- Sits on a 12 mm terminal stem of brass or copper. It keeps the stem from turning and from being drawn out through its porcelain when the terminal's nut is tightened.
- Load: 6 N m on that nut, which pulls with 6 / (0.2 x 0.012) = 2,500 N.
- The porcelain has a recess 5 deep, 19 wide between two flat sides and 28 across its round ones. A hole of 14 leads on from its floor.
- In three of four places the collar must first pass up a bore of 30.
- In the fourth, a copper tab 6 thick with a hole of 13.5 is clamped against the face away from the recess, with about 4,000 N. There 250 A pass, and 14.4 kA for 0.1 s in a fault.
- It lies in transformer oil of up to 90 °C.
- Four per transformer, 1,200 a year.

One collar serves all four stems, so it must be key, stop and contact at once. Brass can be brazed to brass and copper alike, and turns and mills easily. Tin protects the contact face.

The outside is 26, which passes the 30 bore with 2 mm a side to spare. Two flats, 18 apart and 5 high, fit the porcelain's recess with 0.5 a side. They are 18.8 long, so 6 N m puts about 6,000 / 18.8 = 320 N on their corners.

The keyed end bears on some 273 mm² of porcelain: 2,500 / 273 = 9 MPa, all in compression. The flats are only as high as the recess is deep, so where a recess is fired a little deeper, the two shoulders beside the flats land first, on some 85 mm²: 2,500 / 85 = 29 MPa, still far below the several hundred that porcelain bears in compression.

The other 7 mm stay fully round and give the tab 388 mm² of contact, at 250 / 388 = 0.6 A/mm².

The bore is reamed to 12.1, since braze needs a thin, even gap to be drawn in. Over the length of 12 the joint has about 450 mm². The tab's clamping puts 4,000 / 450 = 9 MPa on it.

The part in FreeCAD (millimetres):

```python
"""Small collar."""

import FreeCAD as App
import Part
from FreeCAD import Vector

HV_STEM = (12, -112, 278)  # thread, lower end, upper end
COLLAR_H = 12
COLLAR_KEY = 5  # two flats on the collar key the stem to the porcelain
BRAZE_GAP = 0.1
COLLAR = {12: (26, 18), 20: (42, 30)}  # outside, across the flats

d = HV_STEM[0]

outside, flats = COLLAR[d]
base = Vector(0, 0, -COLLAR_H)
piece = Part.makeCylinder(outside / 2, COLLAR_H, base)
piece = piece.cut(Part.makeCylinder((d + BRAZE_GAP) / 2, COLLAR_H, base))
for x in (-flats / 2 - outside, flats / 2):
    corner = Vector(x, -outside / 2, -COLLAR_KEY)
    piece = piece.cut(Part.makeBox(outside, outside, COLLAR_KEY, corner))

result = piece.removeSplitter()
Part.show(result)
```
